A slotted steel arc swivels on one leg of a marking divider and locks its setting. This part joins the two for good.

- Leg: 8 mm thick, with a 2.5 mm H7 hole, countersunk at the back to 4 mm at 90°. The back must end flush.
- Arc: 2 mm thick, lying on the leg's front face, with a 3.5 mm H7 hole. It must turn freely, yet with hardly any side play, since play here shows about fourfold at the divider's points.
- The arc pulls sideways with up to 64 N.
- A thumb screw's collar comes close when the legs shut, so stay within 6 mm of the hole's axis.
- Quantity: 6,000 a year. Dry or lightly oiled, indoors.

The arc must stay free while the joint to the leg is tight, so the two need separate diameters. A shoulder of 3.48 mm carries the arc with 0.02 mm of play. It is 2.1 mm long, leaving 0.1 mm under the head for scatter in the strip. Its 0.5 mm ledge seats on the leg, so upsetting the far end cannot pinch the arc.

Below it a 2.49 mm shank fills the leg's hole and spreads into the countersink, flush with the back. The arc's 64 N acts about 1 mm above the leg's face. That bends the shank at about 42 MPa, which soft steel carries.

I turn it from C10C bar: soft enough to upset, and turning holds the shoulder's fit. The domed head is 4.5 mm across, 0.5 mm wider than the arc's hole all round, and well inside the room beside the thumb screw.

CAD program (FreeCAD, mm):

```python
"""Wing rivet, drawn as set. The shoulder seats on the leg at z = 0, and the wing swivels on it without shake.

Turn the shank straight and about 8.6 mm long: the extra 0.6 mm fills the countersink as it is upset.
"""

import math

import FreeCAD as App
import Part
from FreeCAD import Vector

THICK = 8
WING_T = 2
RIVET_HEAD_D, RIVET_HEAD_H = 4.5, 2.1
WING_HOLE, WING_PLAY = 3.5, 0.02  # reamed H7 on a turned shoulder: the points show this play fourfold when locked
WING_FLOAT = 0.1  # under the rivet's head, for the scatter of the strip
SHOULDER_D, SHOULDER_L = WING_HOLE - WING_PLAY, WING_T + WING_FLOAT
RIVET_HOLE, RIVET_PLAY, RIVET_SINK = 2.5, 0.01, 4  # reamed H7, and filled by the shank as it is set
RIVET_D = RIVET_HOLE - RIVET_PLAY
DOME_R = (RIVET_HEAD_D**2 / 4 + RIVET_HEAD_H**2) / (2 * RIVET_HEAD_H)


def countersink(hole_d, mouth_d):
    """Depth of a 90 degree countersink."""
    return (mouth_d - hole_d) / 2


r, top, end = RIVET_D / 2, SHOULDER_L, -THICK
half = math.asin(RIVET_HEAD_D / 2 / DOME_R) / 2  # from the dome's crown to the middle of its arc
dome_mid = Vector(DOME_R * math.sin(half), 0, top + RIVET_HEAD_H - DOME_R * (1 - math.cos(half)))
crown = Vector(0, 0, top + RIVET_HEAD_H)
rim = Vector(RIVET_HEAD_D / 2, 0, top)

outline = Part.makePolygon([
    crown,
    Vector(0, 0, end),
    Vector(RIVET_SINK / 2, 0, end),
    Vector(r, 0, end + countersink(RIVET_D, RIVET_SINK)),
    Vector(r, 0, 0),
    Vector(SHOULDER_D / 2, 0, 0),
    Vector(SHOULDER_D / 2, 0, top),
    rim,
])
dome = Part.Arc(rim, dome_mid, crown).toShape()
profile = Part.Face(Part.Wire(outline.Edges + [dome]))

result = profile.revolve(Vector(0, 0, 0), Vector(0, 0, 1), 360)
Part.show(result)
```
